This is the rear half of an optical comparator's upper cover; it keeps light and dust out of the space between mirror and screen. Measure x from the middle, y rearward from the lower cover's front and z from the bench. At y 183 it continues the front half, whose outline is 460 mm wide with its top at z 864 and 70 mm shoulders, drawn in to 430 mm at z 370. The front half ends in a lip 2 mm thick that overlaps by 10 mm. Below, two steel rails have their tops at z 366.8, with fixing points at x ±184, y 480 and 680. The lower cover's side panels lie on these rails, with their tops at z 368. A notch in them leaves 9 mm outward, 13.5 mm forward and 18.5 mm rearward of each fixing point. Foam strips on the side panels, from y 16 to 724, seal against this cover's underside at z 370. The lower cover's rear panel, 404 mm wide, stands at y 740 and also ends at z 368. Light rises from a 203 mm mirror at y 659, z 342 to a 356 mm round screen at y 38, z 645, and nothing may cross it. The cover must end before y 850. It bears only its own weight, cables and handling. 200 a year.

At 200 a year a shell more than 600 mm long does not repay an injection tool, and round shoulders are awkward in sheet metal. I pour it in polyurethane in a split mould, with walls of 5 mm and a floor of 8 mm.

The shape has to let the core out toward the front. So the sides narrow from 460 to 448 mm, and the roof falls from z 864 to 700 at the rear end, y 820. The floor is open over 348 mm of width for the mirror and its light.

At the front a tongue 2 mm thick and 10 mm long slides inside the other half's lip, with 1 mm between them for epoxy paste. Four pads reach down to the rails. Each has a 10.2 mm hole for a bonded metal insert, because resin would creep under a screw. The inside is painted matt black.

The floor passes 2 mm above the lower cover's rear panel, which by itself would leave an open slot 404 mm wide for light and dust. So I stick a foam strip under the floor along that panel's top edge, 404 mm long and 3 mm thick, and the edge presses 1 mm into it. It is 10 mm wide, from y 735 to 745, so that the thin edge surely meets it. The panel is put in a little low and then raised, so that it doesn't peel the foam off. The strips on the side panels end at y 724, 11 mm short of mine, and I ask those panels' designer to run them on to y 735. Until that is done, a slot 11 mm long and 2 mm high on each side still lets in light and dust.

The part in CadQuery (millimetres):

```python
"""Mirror housing."""

import math
import cadquery as cq

THIN = 1.21
COVER_L = 740
COVER_TOP = 368
ANGLE_TOP = COVER_TOP - THIN
HOOD_W = 460
HOOD_TOP = 864
HOOD_BOTTOM = 370  # 2 above the lower cover; foam strips seal the gap at the sides and the rear
HOOD_R = 70
CREASE_Y = 183
TAIL_Y = 820
TAIL_W = 448
TAIL_TOP = 700
TUCK_Z, TUCK_W, TUCK_R = 470, 430, 10  # the sides curve in from here to the lower cover
TAIL_R = 12
HOOD_WALL = 5
HOOD_FLOOR = 8
HOOD_LAP, HOOD_BOND = 10, 1  # the lap's length, and the gap all round it that epoxy paste fills
HOOD_MOUTH_W = 348
HOOD_SCREW_X = 184
HOOD_MOUTH_L = COVER_L - 32
HOOD_PAD = (16, 24)  # stands on the frame's rail, in a notch of the side panel
HOOD_REAR_PADS = [(s * HOOD_SCREW_X, y) for s in (-1, 1) for y in (480, 680)]
INSERT_D = 10
GLUE_PLAY = 0.2
INSERT_L = HOOD_BOTTOM + HOOD_FLOOR - ANGLE_TOP


def span(size):
    return -size / 2, size / 2


def block(xs, ys, zs):
    return (
        cq.Workplane("XY")
        .box(xs[1] - xs[0], ys[1] - ys[0], zs[1] - zs[0])
        .translate((sum(xs) / 2, sum(ys) / 2, sum(zs) / 2))
    )


def hood_section(y, inset=0):
    """The housing across the beam: round shoulders, upright sides, tucked in below. Behind the crease it tapers."""
    share = max(y - CREASE_Y, 0) / (TAIL_Y - CREASE_Y)
    half = (HOOD_W + share * (TAIL_W - HOOD_W)) / 2 - inset
    top = HOOD_TOP + share * (TAIL_TOP - HOOD_TOP) - inset
    foot = TUCK_W / 2 - inset
    r = HOOD_R - inset

    # the tuck is an arc that leaves the upright side tangentially
    dx, dz = half - foot, TUCK_Z - HOOD_BOTTOM
    tuck = (dx**2 + dz**2) / (2 * dx)
    turn = math.atan2(dx, dz)
    mid_x = half - tuck * (1 - math.cos(turn))
    mid_z = TUCK_Z - tuck * math.sin(turn)

    return (
        cq.Workplane("XZ", origin=(0, y, 0))
        .moveTo(-foot, HOOD_BOTTOM)
        .threePointArc((-mid_x, mid_z), (-half, TUCK_Z))
        .lineTo(-half, top - r)
        .tangentArcPoint((-half + r, top), relative=False)
        .lineTo(half - r, top)
        .tangentArcPoint((half, top - r), relative=False)
        .lineTo(half, TUCK_Z)
        .threePointArc((mid_x, mid_z), (foot, HOOD_BOTTOM))
        .close()
    )


def hood_body(inset):
    """The housing as one solid; with an inset, the room in it."""
    tail = cq.Solid.makeLoft(
        [hood_section(CREASE_Y, inset).val(), hood_section(TAIL_Y - inset, inset).val()], True
    )
    body = (
        hood_section(CREASE_Y, inset)
        .extrude(CREASE_Y - inset)
        .union(cq.Workplane(obj=tail))
        .faces(">Y").edges("not <Z").fillet(TAIL_R - inset)
    )
    if inset:
        return body.intersect(
            block(span(2 * HOOD_W), (0, 2 * TAIL_Y), (HOOD_BOTTOM + HOOD_FLOOR, 2 * HOOD_TOP))
        )
    return body.faces("<Z").edges("not <Y").fillet(TUCK_R)


floor_mouth = (
    cq.Workplane("XY", origin=(0, COVER_L / 2, HOOD_BOTTOM))
    .rect(HOOD_MOUTH_W, HOOD_MOUTH_L)
    .extrude(HOOD_FLOOR)
    .edges("|Z").fillet(10)
)
pads = (
    cq.Workplane("XY", origin=(0, 0, ANGLE_TOP))
    .pushPoints(HOOD_REAR_PADS)
    .rect(*HOOD_PAD)
    .extrude(HOOD_BOTTOM - ANGLE_TOP)
    .edges("|Z").fillet(4)
)
bores = (
    cq.Workplane("XY", origin=(0, 0, ANGLE_TOP))
    .pushPoints(HOOD_REAR_PADS)
    .circle((INSERT_D + GLUE_PLAY) / 2)
    .extrude(INSERT_L)
)
housing = hood_body(0).cut(hood_body(HOOD_WALL)).cut(floor_mouth).union(pads).cut(bores)

gap = HOOD_BOND
xs = span(2 * HOOD_W)
behind = (
    hood_section(CREASE_Y, (HOOD_WALL - HOOD_BOND) / 2 + gap)
    .extrude(HOOD_LAP)
    .intersect(block(xs, (CREASE_Y - HOOD_LAP, CREASE_Y), (HOOD_BOTTOM + HOOD_FLOOR + gap, HOOD_TOP)))
    .union(block(xs, (CREASE_Y, 2 * TAIL_Y), (0, 2 * HOOD_TOP)))
)

result = housing.intersect(behind)
```
